Each of a stepper motor's eight poles needs a winding, made in place on the pole: 80,000 a year.

Datum: motor axis; the pole lies on x; the stack runs from z = 0 to 40.
- Duty: 95 ampere-turns at 4.75 A, without pause; at most 0.08 ohm cold.
- Pole with insulation: 11.4 wide. Its ends are covered by 1 mm plates, then crowns with 1.2 radii.
- Room along x: from a guard at 27.1 to the slot's back at 35.5. The next coil's half of the slot begins 22.5 degrees from the pole's middle.
- The slot opens to the bore by 2.9 only, and the winding tool must pass there.
- Both ends leave at z = 40 and up, through grooves 0.8 to 0.9 wide at (36.2, -6.1) and (36.2, 8.9), into 1.15 holes of a board whose top is at z = 48.9. They are soldered there.
- Winding at 105 °C.

95 ampere-turns at 4.75 A is 20 turns. In enamelled copper of 0.85 mm the density is 4.75 / 0.567 = 8.4 A/mm². About 2.35 m of wire gives 0.071 ohm and 1.6 W cold.

The wire is laid turn by turn with a needle, since a finished coil can't pass a 2.9 mouth. Turns lie 0.92 apart, which leaves room for the enamel. Two layers run almost the full depth from the slot's back to the guard. The other eight passes make two short layers near the back, where the slot is widest and the needle's way stays free.

The wire crosses each crown at a slant and steps on by half a pitch, so it lies straight in the slots.

An even number of passes brings start and finish out at the same end, one on each side of the pole. Both step outward at 45 degrees into their grooves, then rise to 1 mm above the board. They are cut to a point, to find the holes.

The model, in CadQuery:

```python
"""Coil."""

from math import radians, tan
import cadquery as cq

FRAME = 85.85
BELL_L = 20.5
STACK_L = 40
HALF = FRAME / 2
STACK_END = BELL_L + STACK_L
STEM_W = 11
YOKE = 6
SLOT_BACK = HALF - YOKE
SLOT_COAT, COAT_PLAY = 0.13, 0.07  # the epoxy coat on the slot's walls, and the play between it and the wire, which varnish fills
SKIRT_T = 1.2  # each end plate reaches into the slot's back with a skirt this thick; the wire's room ends there
PLATE_T = 1
CROWN_R = 1.2
RIM_INSIDE = 35.8
RIM_H = 7.3
LINER = SLOT_COAT + COAT_PLAY
COIL_BACK = SLOT_BACK - LINER - SKIRT_T
WIRE_D, WIRE_PITCH = 0.85, 0.92  # the enamel fills the gap between turns
LAYER_ENDS = (8, 0.5, 3, 1.5)  # the row, counted from the yoke, at which each layer ends; the last two lie where the slot is widest
JOG_Z, JOG_ANGLE, TAIL_OUT, TAIL_POINT = 1.8, 45, 1, 0.25  # the winder draws both ends out into their grooves, and cuts them to a point
BOARD_T = 1.6
BOARD_TOP = STACK_END + RIM_H + BOARD_T
TAIL_Z = BOARD_TOP + TAIL_OUT - BELL_L


def wire_at(layer, row, side):
    """Where a turn lies in the slot beside the pole on +x."""
    return (COIL_BACK - WIRE_D / 2 - row * WIRE_PITCH, side * (STEM_W / 2 + LINER + WIRE_D / 2 + layer * WIRE_PITCH))


def wire_passes():
    """Each pass of the wire through a slot as (layer, row, side); it steps on by half a row at either end of the pole."""
    passes = [(0, 0, -1)]
    for layer, last_row in enumerate(LAYER_ENDS):
        while passes[-1][1] != last_row:
            _, row, side = passes[-1]
            passes.append((layer, row + (-0.5 if layer % 2 else 0.5), -side))
    return passes


PASSES = wire_passes()
COIL_START, COIL_FINISH = [(RIM_INSIDE + WIRE_D / 2, wire_at(*PASSES[k])[1]) for k in (0, -1)]


def coil_path():
    """The wire's corners from start to finish, each with its bend radius. The stack lies between z = 0 and STACK_L."""
    def radius(layer):
        return CROWN_R + WIRE_D / 2 + layer * WIRE_PITCH

    def tail(in_slot, in_groove):
        rise = (in_groove[0] - in_slot[0]) / tan(radians(JOG_ANGLE))
        return [((*in_slot, STACK_L + JOG_Z), radius(0)), ((*in_groove, STACK_L + JOG_Z + rise), radius(0)), ((*in_groove, TAIL_Z), 0)]

    path = tail(wire_at(*PASSES[0]), COIL_START)[::-1]
    for k, pair in enumerate(zip(PASSES, PASSES[1:])):
        over = PLATE_T + radius(pair[1][0])
        path += [((*wire_at(*place), STACK_L + over if k % 2 else -over), radius(place[0])) for place in pair]
    return path + tail(wire_at(*PASSES[-1]), COIL_FINISH)


def coil_runs():
    """The straight runs between the bends as (from, to). The wire steps on by crossing each crown at a slant."""
    points, radii = zip(*((cq.Vector(p), r) for p, r in coil_path()))
    legs = list(zip(points, points[1:]))
    ways = [(b - a).normalized() for a, b in legs]
    setbacks = [0, *(r * tan(come.getAngle(go) / 2) for r, come, go in zip(radii[1:], ways, ways[1:])), 0]
    return [(a + way * setbacks[k], b - way * setbacks[k + 1]) for k, ((a, b), way) in enumerate(zip(legs, ways))]


runs = coil_runs()
edges = [cq.Edge.makeLine(*runs[0])]
for come, go in zip(runs, runs[1:]):
    edges.append(cq.Edge.makeTangentArc(come[1], (come[1] - come[0]).normalized(), go[0]))
    edges.append(cq.Edge.makeLine(*go))
wire = cq.Wire.assembleEdges(edges)

coil = (
    cq.Workplane("XY", origin=(*COIL_START, TAIL_Z))
    .circle(WIRE_D / 2)
    .sweep(wire, transition="transformed")
    .faces("%PLANE")
    .edges()
    .chamfer(TAIL_POINT)
)

result = coil
```
